Loose rollers guide each finger of a small gripper, and something has to keep them from running out at the finger's ends. Datum: the finger's centreline, and the level of the rails' seats.

The finger's end face is 11.8 mm wide and starts 0.2 mm up. A row of Ø2 rollers ends on each side of it, centred 6.15 mm out and 2.9 mm up. The rails stand 6.4 mm out; each has a 90° V groove, 1.16 mm deep, at the rollers' level. The part moves along between them and may touch neither rails nor seats. Jaws pass 8.5 mm up.

Two M1.6 × 3 countersunk screws with Ø3 heads hold it, 3 mm either side of centre and 4.6 mm up. They need 2 mm of thread in the finger and must end flush. Two fingers, when closed, leave 4.2 mm between their end faces. The rollers only nudge it. 8,000 a year.

Eight thousand flat pieces a year justify a small die, so this is stainless 304 sheet, pierced and blanked, then countersunk and tumbled.

A plain rectangle as wide as the finger would end short of the rollers' centres. So each side has a pointed ear that follows the rail's V, 0.2 mm off its flanks. Its tip, rounded to R0.5, reaches 7.07 mm out, 0.9 past the centre of the roller, which therefore cannot slip by.

The sheet is 0.8 mm thick. That takes a countersink of Ø3.2 on a 2.1 mm hole, 0.55 deep, so the heads end flush and 2.2 mm of screw enters the finger. Two plates facing each other leave 2.6 mm between closed fingers.

The lower edge is 0.1 mm above the rails' seats and the top is at 6.5, well under the jaws. Corners are rounded to 0.4.

CAD program (build123d, mm):

```python
"""End plate. Its ears reach into the rails' grooves and keep the rollers in."""

from math import radians, sqrt, tan
from build123d import *

DRILL_POINT = 140
RAIL_H = 6.5
RAIL_Y = 6.4  # inner face from the axis
TRACK_Z = 2.9  # roller track above the rail seat
ROLLER_D = 2
FINGER_W = 11.8
PLATE_T, PLATE_UNDER, PLATE_CORNER = 0.8, 0.1, 0.4
EAR_PLAY, EAR_TIP = 0.2, 0.5
PLATE_SINK = 3.2
PLATE_SCREW_Y, PLATE_SCREW_Z = 3, 4.6
PLATE_HOLE = 2.1
TRACK_Y = (RAIL_Y + FINGER_W / 2) / 2
VEE_DEPTH = ROLLER_D / sqrt(2) - (RAIL_Y - TRACK_Y)  # of the 90 degree grooves in rail and finger


def point_length(diameter):
    return diameter / 2 / tan(radians(DRILL_POINT / 2))


class DrilledHole(BasePartObject):
    """A hole down from the location: (diameter, depth) steps, a 90 degree mouth and the drill's point."""

    def __init__(self, *steps, mouth_d=0, mode=Mode.SUBTRACT):
        first, (last, depth) = steps[0][0], steps[-1]
        points = [(0, 0), (mouth_d / 2, 0)] if mouth_d else [(0, 0)]
        z = (first - mouth_d) / 2 if mouth_d else 0
        for diameter, to in steps:
            points += [(diameter / 2, z), (diameter / 2, -to)]
            z = -to
        points.append((0, -depth - point_length(last)))
        outline = Face(Wire.make_polygon([(r, 0, h) for r, h in points]))
        super().__init__(Solid.revolve(outline, 360, Axis.Z), mode=mode)


def plate_corners():
    """(x, y, radius) round the end plate; y counts from the rail seat."""
    half, apex = FINGER_W / 2, RAIL_Y + VEE_DEPTH - EAR_PLAY * sqrt(2)
    side = [(half, PLATE_UNDER, PLATE_CORNER), (half, TRACK_Z - apex + half, PLATE_CORNER), (apex, TRACK_Z, EAR_TIP),
            (half, TRACK_Z + apex - half, PLATE_CORNER), (half, RAIL_H, PLATE_CORNER)]
    return side + [(-x, y, r) for x, y, r in reversed(side)]


with BuildPart() as plate:
    with BuildSketch() as outline:
        Polygon(*[(x, y) for x, y, _ in plate_corners()], align=None)
        for x, y, radius in plate_corners():
            fillet(outline.vertices().sort_by_distance((x, y, 0))[0], radius)
    extrude(amount=PLATE_T)
    with Locations((0, PLATE_SCREW_Z, PLATE_T)):
        with GridLocations(2 * PLATE_SCREW_Y, 0, 2, 1):
            DrilledHole((PLATE_HOLE, PLATE_T), mouth_d=PLATE_SINK)

result = plate.part
```
